An M8 rod tensions a conveyor's chain through a compression spring round it. The spring is 19 mm outside and 13 mm inside, and works at 40 mm long with 220 N. One end rests on a fixed lug. This part takes the other end and passes the force to a 13 mm hexagon nut on the rod.

It must also show the fitter when the spring is set right, by a 3 mm gap that can be gauged, and go solid if the chain pulls the rod in further. A jam can then put about 550 N on it. It lives indoors and is wiped with damp cloths. Eight are needed a year.

One turned piece can be seat and hard stop together, and its flange the mark to set by. A flange takes the spring, and a sleeve inside the coil reaches toward the lug. With the spring at 40 mm, a sleeve of 37 mm leaves the 3 mm gap. The spring's end turn, of 3 mm wire, lies round that gap and keeps a 3 mm gauge out. So the gap is gauged outside the coil, with a strip 5 mm wide, cut 44 mm long for the fitter: stood on the lug between the coil and the lug's welded edge, where 9.5 mm is free, it is flush with the back of the 4 mm flange when the spring is at 40 mm. Sleeve and flange are 41 mm long together, which leaves 44 - 41 = 3 mm for the gap.

The sleeve is 12 mm across, which leaves 0.5 mm a side inside the coil and keeps the spring straight. The bore is 9 mm, to slide freely on the M8 rod. That leaves a 1.5 mm wall and 49 mm² of section, so 550 N gives 11 MPa.

The flange is 19 mm across, the spring's own size, and 4 mm thick. A 0.3 mm chamfer at the sleeve's tip helps it into the coil. 303 bar turns cleanly and stands damp wiping.

CAD program (build123d, mm):

```python
"""Spring stop."""

from build123d import *

SPRING_D = 19
SPRING_L = 40
STOP_D, STOP_FLANGE, STOP_GAP = 12, 4, 3  # the gap is gauged outside the coil, by a strip SPRING_L + STOP_FLANGE long
CLEAR = {3: 3.4, 4: 4.5, 5: 5.5, 6: 6.6, 8: 9, 10: 11, 12: 14}
STANDING = (Align.CENTER, Align.CENTER, Align.MIN)
HANGING = (Align.CENTER, Align.CENTER, Align.MAX)
STOP_L = SPRING_L - STOP_GAP

with BuildPart() as part:
    Cylinder(STOP_D / 2, STOP_L, align=STANDING)
    chamfer(part.edges().sort_by(Axis.Z)[-1], 0.3)
    Cylinder(SPRING_D / 2, STOP_FLANGE, align=HANGING)
    Hole(CLEAR[8] / 2)

result = part.part
```
